At the -x end of a quadcopter, several small things need a home under the lower plate. Datum: the aircraft's centre, z = 0 at the plate's underside. The plate ends at x = -90 and y = ±30, its corners cut off by 4 x 4 mm and rounded to 3 mm, with M3 screws coming down at (-84, ±12) mm and reaching 4.4 below it.

To be carried:
- a receiver's aerial, 3.6 across and 30 long, upright at (-87, -35) with its top at z = 62. Its lead, 1.6 thick, arrives from +y at about z = 17.
- a power module, 16 x 32 x 9, and a fuse, 16 x 12 x 9 (x, y, z), both below the plate, held so that they can be changed.
- a push switch with an M8 thread, 12 long, and a 9.5 mm bezel, pressed from above, clear of the plate.

A hand may knock the aerial's top with 25 N toward -y. Nothing may screen the aerial. Two a year.

The knock decides the process. A mast printed in filament is weakest between its layers; sintered PA12 is about as strong across them, and clear to radio.

A bar of 16 x 88 x 6 mm runs under the plate, with the mast beyond one edge and the switch's 8.4 mm hole beyond the other. The mast is 8 mm with a 4 mm bore. Its foot stays 10 mm across up to z = 25, past the lead's slot of 3 x 8 mm. At the slot the knock makes 25 x 47.5 / 65 = 18 MPa; an 8 mm foot would see over 40.

Cable ties hold module and fuse. They run in three grooves, 1.4 mm deep, in the top face, so the bar still lies flat on the plate. The groove nearest the mast is the weakest section: 25 x 66 / 56 = 29 MPa, which rounded corners help it to bear. Two ribs keep the module from sliding. Two through holes of 4 mm take M3 inserts.

The model, in CadQuery:

```python
"""Tail bracket. z = 0 is the underside of the plate."""

import cadquery as cq

TAIL_SCREWS = [(-84, y) for y in (-12, 12)]
TIE_W = 3.6
TAIL_X0, TAIL_X1, TAIL_Y1, TAIL_T = -93, -77, 46, 6
MAST_AT, MAST_D, MAST_BORE, MAST_H = (-87, -35), 8, 4, 62
MAST_FOOT_D, MAST_FOOT_H, MAST_TAPER_H, MAST_ENTRY_Z = 10, 25, 5, 17  # the foot keeps its full size past the lead's slot
TAIL_X = (TAIL_X0 + TAIL_X1) / 2
TAIL_TIE_YS, TIE_GROOVE, MODULE_RIB = (-19.5, 0, 19.5), (6, 1.4), (1.5, 2)  # two ties hold the power module between its ribs, the third the fuse
TIE_GROOVE_R = (TIE_GROOVE[0] - TIE_W) / 2  # the groove's floor is as wide as the tie, between round corners
POWER_MODULE, POWER_Y = (16, 32, 9), -9.5
SWITCH_Y = 39
SWITCH_D = 8

y0 = MAST_AT[1] - MAST_FOOT_D / 2 - 2
bracket = (
    cq.Workplane("XY", origin=(TAIL_X, (y0 + TAIL_Y1) / 2, 0))
    .rect(TAIL_X1 - TAIL_X0, TAIL_Y1 - y0)
    .extrude(-TAIL_T)
    .edges("|Z")
    .fillet(3)
)

mast = (
    cq.Workplane("XZ", origin=(*MAST_AT, 0))
    .polyline(
        [
            (0, 0),
            (MAST_FOOT_D / 2, 0),
            (MAST_FOOT_D / 2, MAST_FOOT_H),
            (MAST_D / 2, MAST_FOOT_H + MAST_TAPER_H),
            (MAST_D / 2, MAST_H - 0.8),
            (MAST_D / 2 - 0.8, MAST_H),
            (0, MAST_H),
        ]
    )
    .close()
    .revolve(360, (0, 0, 0), (0, 1, 0))
)
bracket = (
    bracket.union(mast)
    .copyWorkplane(cq.Workplane("XY", origin=(*MAST_AT, MAST_H)))
    .hole(MAST_BORE)  # the receiver's aerial stands in the mast
)

entry = (  # its lead enters above the plate, from +y
    cq.Workplane("XZ", origin=(*MAST_AT, MAST_ENTRY_Z))
    .slot2D(2 * MAST_BORE, MAST_BORE - 1, 90)
    .extrude(-MAST_FOOT_D)
)
grooves = (
    cq.Workplane("YZ", origin=(TAIL_X0, 0, 0))
    .pushPoints([(y, 0) for y in TAIL_TIE_YS])
    .rect(TIE_GROOVE[0], 2 * TIE_GROOVE[1])
    .extrude(TAIL_X1 - TAIL_X0)
    .edges("|X")
    .fillet(TIE_GROOVE_R)
)
ribs = (
    cq.Workplane("XY", origin=(TAIL_X, POWER_Y, -TAIL_T))
    .rarray(1, POWER_MODULE[1] + MODULE_RIB[0] + 0.6, 1, 2)
    .rect(TAIL_X1 - TAIL_X0, MODULE_RIB[0])
    .extrude(-MODULE_RIB[1])
)

result = (
    bracket.cut(entry)
    .cut(grooves)
    .union(ribs)
    .copyWorkplane(cq.Workplane("XY"))
    .pushPoints([(TAIL_X, SWITCH_Y)])
    .hole(SWITCH_D + 0.4)
    .copyWorkplane(cq.Workplane("XY"))
    .pushPoints(TAIL_SCREWS)
    .hole(4)  # M3 heat-set inserts
)
```
